Design the plate that clamps an 8 inch display into a console and carries the main board behind it. The datum is the display's centre, seen from behind. The display's flat back, 178 x 138 mm, lies level with four screw bosses for 2.9 mm screws at x ±100, y ±54, and the plate must keep a foam gasket in front of the display squeezed by a third. A driver board of 112 x 30 mm sits on the display's back at y 41. Seven standoffs, 4.2 mm in diameter, hold the main board at (±70, -56), (±70, 12), (-32, 9), (25, 12) and (-42, -53). Other parts limit the plate to 210 mm in width, 74 mm upward and 80 mm downward. Yearly need: 3,000.

The plate bridges 200 mm between its screws while the foam pushes on the display, so bending stiffness decides its form. It is 1.5 mm aluminium 5052, 208 x 136 mm, with both long edges folded back to a height of 10 mm. The folds make the full section about 20 times as stiff as the flat sheet, and they point away from the display.

Laser cutting and two bends suit 3,000 a year without a press tool, and 5052 folds well at an inside radius of 1.5 mm.

The face between the folds stays flat, because it bears on the display and the bosses at once. A window of 116 x 34 mm leaves 2 mm round the driver board. The four screw holes are 3.5 mm, which gives the 2.9 mm screws some play. The seven standoff holes are 4.2 mm, for pressing in.

The model, in build123d:

```python
"""Display plate."""

from build123d import *

SCREEN_Z = 126
SHEET = 1.5
BEND_R = 1.5
PLATE_SCREWS = [(x, SCREEN_Z + z) for x in (-100, 100) for z in (-54, 54)]
PLATE, PLATE_FOLD, PLATE_WINDOW, DRIVER_Z = (208, 136), 10, (116, 34), 167
MAIN_Z = 104
MAIN_SCREWS = [*((x, y) for x in (-70, 70) for y in (-34, 34)), (-32, 31), (25, 34), (-42, -31)]  # from the main board's centre; the last three hold the board up where two long plugs are pushed onto it
CHASSIS_X = (-44, 91)
CHASSIS_Z = (21, 187)
CHASSIS_FOLD = 9
CHASSIS_SCREWS = [(x, z) for x in (-36, 84) for z in (31, 178)]
BLOCK_AT = (-2, 34)
BLOCK_SCREWS = (34, 114)
PUMP_AT = (19, 170)
PUMP_HOLES = [(-5.3, 12.7), (-5.3, 48.7), (46.2, 48.7), (46.2, 5.9)]


def channel(wide, high, fold, holes, window=None):
    """A plate on z = 0 with its two edges along X folded up to a height of fold; holes are (x, y, diameter)."""
    with BuildPart() as plate:
        with BuildSketch(Plane.YZ):
            with Locations((0, fold)):
                RectangleRounded(high, 2 * fold, BEND_R + SHEET)
                RectangleRounded(high - 2 * SHEET, 2 * fold - 2 * SHEET, BEND_R, mode=Mode.SUBTRACT)
            Rectangle(2 * high, 2 * fold, mode=Mode.INTERSECT)
        extrude(amount=wide / 2, both=True)
        with BuildSketch():
            for x, y, d in holes:
                with Locations((x, y)):
                    Circle(d / 2)
            if window:
                with Locations(window[:2]):
                    RectangleRounded(*window[2:], 3)
        extrude(amount=SHEET, mode=Mode.SUBTRACT)
    return plate.part


CHASSIS_MID = (sum(CHASSIS_X) / 2, sum(CHASSIS_Z) / 2)
CHASSIS_HOLES = [*CHASSIS_SCREWS, *((BLOCK_AT[0], BLOCK_AT[1] + y) for y in BLOCK_SCREWS), *((PUMP_AT[0] + v, PUMP_AT[1] - u) for u, v in PUMP_HOLES)]
PLATES = {
    "Display plate": (*PLATE, PLATE_FOLD, [*((x, z - SCREEN_Z, 3.5) for x, z in PLATE_SCREWS), *((x, y + MAIN_Z - SCREEN_Z, 4.2) for x, y in MAIN_SCREWS)], (0, DRIVER_Z - SCREEN_Z, *PLATE_WINDOW)),
    "Chassis": (CHASSIS_X[1] - CHASSIS_X[0], CHASSIS_Z[1] - CHASSIS_Z[0], CHASSIS_FOLD, [(CHASSIS_MID[0] - x, z - CHASSIS_MID[1], 3.5) for x, z in CHASSIS_HOLES], (CHASSIS_MID[0] - 52, -14, 44, 36)),
}
name = "Display plate"

result = channel(*PLATES[name])
```
